Eighty covers a year close the lower sides of a machine cabinet that holds mains equipment. Each fills an opening 820 mm wide and 530 mm high in a welded frame that may be a millimetre out, and its outer face lies flush with the frame's. The rails above and below are 40 mm deep and have M5 threads in the faces that look into the opening, at 0 and ±300 mm from the middle and 20 mm in from the outer face. The cover carries only its own weight, and must come off only from inside the locked cabinet. It is painted, and must be earthed: a wire from the cabinet's earth bar ends in a ring terminal for an M4 stud on the cover's inner face, 120 mm straight above its middle.

A flat sheet would drum and would need screws from outside. I fold a shallow pan from 1.5 mm steel instead, with 30 mm flanges on all four sides. It is laser-cut and bent, which needs no tooling at this volume.

The screws pass through the top and bottom flanges into the rails, so they can be reached only from inside. Their holes lie 20 mm in, well clear of the bend and 10 mm from the flange's edge.

The frame's error is taken up in two ways. The pan is 817 × 528 mm, which leaves 1.5 mm at each side and 1 mm above and below for shims. The holes are 6.6 mm for M5 screws, so the panel can shift 0.8 mm sideways, in or out before it is tightened.

Painted flanges and loose shims are no sure path to earth, so the screws don't count as one. An M4 x 12 weld stud takes the earth wire. It needs no hole and is not in the program; it is welded on before painting, and its seat is masked from the paint.

CAD program (CadQuery, mm):

```python
"""Side panel, laid on its outer face: that is z = 0, z points into the cabinet and y runs up."""

import cadquery as cq


def row(pitch, count, middle=0):
    return [middle + pitch * (k - (count - 1) / 2) for k in range(count)]


def grid(firsts, seconds):
    return [(a, b) for a in firsts for b in seconds]


CLEAR = {3: 3.4, 4: 4.5, 5: 5.5, 6: 6.6, 8: 9}
DEPTH = 900
TUBE_W = 40
TUBE_H = 50
FRAME_Z, SILL_Z = 125, 755  # underside of the frame; bottom of the front opening
BAY_D = DEPTH - 2 * TUBE_W
LOW_BAY = (FRAME_Z + TUBE_H, SILL_Z - TUBE_H)
LOW_H = LOW_BAY[1] - LOW_BAY[0]
SHEET = 1.5
SEAM = 1.5
PANEL_FLANGE, PANEL_SCREWS, PANEL_SHIM = 30, row(300, 3), 1


def channel(plane, width, length, depth, t):
    """A sheet on z = 0 with a flange folded up on two opposite sides, width outside; the inner radius is t."""
    w = width / 2
    return (
        cq.Workplane(plane)
        .moveTo(-w, depth)
        .lineTo(-w, 2 * t)
        .tangentArcPoint((2 * t, -2 * t))
        .lineTo(w - 2 * t, 0)
        .tangentArcPoint((2 * t, 2 * t))
        .lineTo(w, depth)
        .lineTo(w - t, depth)
        .lineTo(w - t, 2 * t)
        .tangentArcPoint((-t, -t))
        .lineTo(-w + 2 * t, t)
        .tangentArcPoint((-t, t))
        .lineTo(-w + t, depth)
        .close()
        .extrude(length / 2, both=True)
    )


def pan(x, y, depth, t):
    """A sheet on z = 0, x by y outside, with flanges folded up on all four sides."""
    return channel("XZ", x, y - 4 * t, depth, t).union(channel("YZ", y, x - 4 * t, depth, t))


def panel(width, height):
    """Shims and wide holes take up the welded frame's error."""
    holes = (
        cq.Workplane("XZ")
        .pushPoints(grid(PANEL_SCREWS, (TUBE_W / 2,)))
        .circle(CLEAR[6] / 2)
        .extrude(height, both=True)
    )
    return pan(width - 2 * SEAM, height - 2 * PANEL_SHIM, PANEL_FLANGE, SHEET).cut(holes)


result = panel(BAY_D, LOW_H)
```
